Where the arms of a scissor lift cross, a pin on each side of the lift joins an outer arm to an inner one. Measure from the outer arm's outside face, inward.

- Outer arm from 0 to 60 mm, inner arm from 85 to 145 mm.
- Bronze bushes for a 60 mm pin fill both arms. Their flanges lie in the gap, so the bearing lengths are 0 to 72 and 73 to 145 mm.
- The arms turn against each other by about 41° at each lift.
- With the lift down, the arms pull on the pin in opposite directions with up to 38 kN.
- Room: 35 mm outside the outer arm, 15 mm beyond the inner one. Hydraulic cylinders work between the two sides, so the pin can't run through.
- It must be greased from outside without being taken out.

Yearly need: 48.

This is a slow, greased joint in single shear. The forces act in the middle of the bushes, 73 mm apart, so the pin bends with at most 38 kN × 36.5 mm = 1.39 kN m. At 60 mm diameter that is 65 MPa. The bushes see 38 kN on 60 × 72 mm, or 8.8 MPa on average. Each also holds the pin against that moment, which adds 6 × 1.39 kN m / (60 mm × (72 mm)²) = 27 MPa at the ends that face each other. Greased bronze bears these 36 MPa in so slow a joint, but with little to spare: its limit is about 40 MPa.

Bronze and dust wear a soft pin, so I turn it from 42CrMo4, harden it by induction and grind it 0.04 mm under size.

A head of 76 × 6 mm stops it on the outside. Behind a grip of 145.5 mm a groove takes a DIN 471 circlip, and 7 mm of tail keeps the groove's wall strong. Both ends stay within their room.

A nipple thread M10 × 1 in the head leads to a 9 mm bore. Cross holes of 4 mm at 30 and 82 mm feed one bush each.

The model, in FreeCAD:

```python
"""Centre pin."""

import FreeCAD as App
import Part
from FreeCAD import Vector

ARM_TUBE = (180, 60, 10, 15)  # depth, width, wall, corner radius
ARM_W = ARM_TUBE[1]
INNER_Y, OUTER_Y = 225, 310  # 25 between the arms spares a finger
CENTRE_PIN_D = 60
PIN_HEAD = 6
CENTRE_GRIP = OUTER_Y - INNER_Y + ARM_W + 0.5
CENTRE_TAIL = 7  # beyond the grip
CLIPS = {60: (57, 2, 2.15)}  # DIN 471: groove diameter, ring, groove width


def turned(*profile):
    """Revolves corners (radius, z) about z."""
    corners = [Vector(r, 0, z) for r, z in profile]
    section = Part.Face(Part.makePolygon(corners + corners[:1]))
    return section.revolve(Vector(0, 0, 0), Vector(0, 0, 1), 360)


def drilled(diameter, depth, at, pitch=0):
    """A blind hole with its drill's point; with a pitch it is tapped to that depth, and drilled three pitches deeper."""
    core, floor = (diameter - pitch) / 2, depth + 3 * pitch
    steps = [(diameter / 2, depth), (core, depth)] if pitch else []
    tool = turned((0, 0), (diameter / 2, 0), *steps, (core, floor), (0, floor + 0.6 * core))
    return tool.translated(at)


def pin(diameter, head_d, grip, tail):
    """Corners of a headed pin along +z, 0.04 under size, with a DIN 471 groove behind the grip."""
    r, (groove, _, width) = diameter / 2 - 0.02, CLIPS[diameter]
    return [(head_d / 2 - 1, -PIN_HEAD), (head_d / 2, 1 - PIN_HEAD), (head_d / 2, 0), (r, 0), (r, grip), (groove / 2, grip),
            (groove / 2, grip + width), (r, grip + width), (r, grip + tail - 1), (r - 1, grip + tail)]


GREASE_D, GREASE_WAYS = 4, (30, 82)  # from under the head

profile = pin(CENTRE_PIN_D, 76, CENTRE_GRIP, CENTRE_TAIL)
back = profile[0][1]
part = turned((0, back), *profile, (0, profile[-1][1]))
part = part.cut(drilled(10, 10, Vector(0, 0, back), 1))
part = part.cut(drilled(9, GREASE_WAYS[-1] - back, Vector(0, 0, back))).removeSplitter()
for z in GREASE_WAYS:
    part = part.cut(Part.makeCylinder(GREASE_D / 2, CENTRE_PIN_D, Vector(0, 0, z), Vector(1, 0, 0)))

result = part.removeSplitter()
Part.show(result)
```
